- Lever that turns a shaft when a fold-down door reaches its last 10 degrees; the shaft then lifts a loaded tray.
- Datum: axis of the shaft, which is 14 mm across and lies 20 mm above the chamber floor. The horn is fixed to it for good.
- A lug on the door's stay, 3 mm thick, pushes the horn towards the door. It first touches about 52 mm behind and 23 mm above the axis, and ends 46 mm behind and 33 mm above it. The shaft must turn 11.6 degrees meanwhile.
- The lug's plane lies 1.6 to 4.6 mm from the face of the bracket that carries the shaft. The horn must not rub on that face. Below the horn the bracket bends, with an inside radius of 5 mm, into a foot 5 mm thick that lies on the chamber floor.
- The stay's strip passes above, its lower edge 11 mm over the last point of touch.
- The tray's share is 100 N at a 58 mm lever: 5.8 N m, or up to 125 N at the lug.
- Spills and 70% ethanol.
- 1,600 a year.

The horn turns a push of up to 125 N into 5.8 N m on the shaft. It is a flat lever, laser cut from 6 mm stainless 304, which welds to a stainless shaft and withstands spills.

- **Nose.** It is a 10 mm round centred 48 mm behind and 26 mm above the axis. The lug slides and tilts along it as both parts turn, so a corner there would dig in. The round leaves 5 mm under the stay's strip.
- **Thickness.** Set 0.7 mm off the bracket, 6 mm of plate covers the 3 mm lug with at least 0.9 mm to spare on each side, so sideways play cannot let the lug slip past.
- **Arm.** It tapers from a 22 mm hub to the nose. Beside the hub it is 19.7 mm wide, and the bending there is 125 x 44 / (6 x 19.7² / 6) = 14 MPa.
- **Hub.** The hole is 14.1 mm, which centres the horn on the shaft but does not hold it square. Play of 0.1 mm in 6 mm of plate lets it lean 0.1 x 39 / 6 = 0.65 mm at 39 mm from the axis, where the arm still passes the bracket, and the gap there is only 0.5 mm once the shaft has slid against the washer. A jig must hold the horn square and at its angle while it is welded, with the bead on the face away from the bracket.
- **Gap and washer.** The 22 mm hub reaches 1 mm down into the bracket's bend, and set 0.2 mm off the bracket it would clear the bend by only 0.1 mm. Nothing but the horn stops the shaft from sliding that way, so it would rub there; a smaller hub would only rub on the flat face instead. The horn is therefore welded 0.7 mm off the bracket, with a loose acetal washer, 14.2 x 20 x 0.5 mm, on the shaft between them. The washer goes on after welding, whose heat would melt it. The program draws the horn alone, so the gap belongs on the weld drawing and the washer, one to each horn, on the parts list. With the shaft slid against the bracket, the washer still keeps the hub 0.5 - 0.1 = 0.4 mm clear of the bend. The horn then covers the lug with 1.6 - 0.7 = 0.9 mm to spare on the bracket's side.

The part in build123d (millimetres):

```python
"""Ejector horn."""

from math import atan2, cos, degrees, dist, radians, sin, sqrt
from build123d import *

def ring(radius, angles, centre=(0, 0)):
    return [(centre[0] + radius * cos(radians(a)), centre[1] + radius * sin(radians(a))) for a in angles]


ROCKER_D = 14
LEVER_T = 6
NOSE_R = 5
HORN_NOSE = (48, 26)
X = Vector(1, 0, 0)
Y = Vector(0, 1, 0)
CUT = Mode.SUBTRACT


def raise_sketch(sketch, axis, span, mode):
    plane = Plane.YZ if axis == X else Plane.XZ if axis == Y else Plane.XY
    extrude(Pos(axis * span[0]) * (plane * sketch), span[1] - span[0], dir=axis, mode=mode)


def outline(corners):
    """A polygon; a third number rounds that corner."""
    with BuildSketch() as drawn:
        Polygon(*[c[:2] for c in corners], align=None)
        for u, v, radius in (c for c in corners if len(c) == 3):
            fillet(drawn.vertices().sort_by_distance((u, v, 0))[0], radius)
    return drawn.sketch


def prism(axis, corners, span, mode=Mode.ADD):
    raise_sketch(outline(corners), axis, span, mode)


def rounds(axis, places, d, span, mode=Mode.ADD):
    with BuildSketch() as drawn, Locations(*places):
        Circle(d / 2)
    raise_sketch(drawn.sketch, axis, span, mode)


def holes(axis, places, d, span):
    rounds(axis, places, d, span, CUT)


def about(middle, size):
    return middle - size / 2, middle + size / 2


def lever(t, *noses):
    """A hub with tapering arms that end in round noses."""
    hub, span = ROCKER_D / 2 + t - 2, about(0, t)
    rounds(X, [(0, 0)], 2 * hub, span)
    for nose in noses:
        way, flare = degrees(atan2(nose[1], nose[0])), degrees(atan2(sqrt(dist(nose, (0, 0)) ** 2 - (hub - NOSE_R) ** 2), hub - NOSE_R))
        prism(X, ring(hub, (way + flare, way - flare)) + ring(NOSE_R, (way - flare, way + flare), nose), span)
    rounds(X, noses, 2 * NOSE_R, span)
    holes(X, [(0, 0)], ROCKER_D + 0.1, span)


with BuildPart() as p:
    lever(LEVER_T, HORN_NOSE)  # welded 0.7 off the bracket, with a loose washer 0.5 thick between them

result = p.part
```
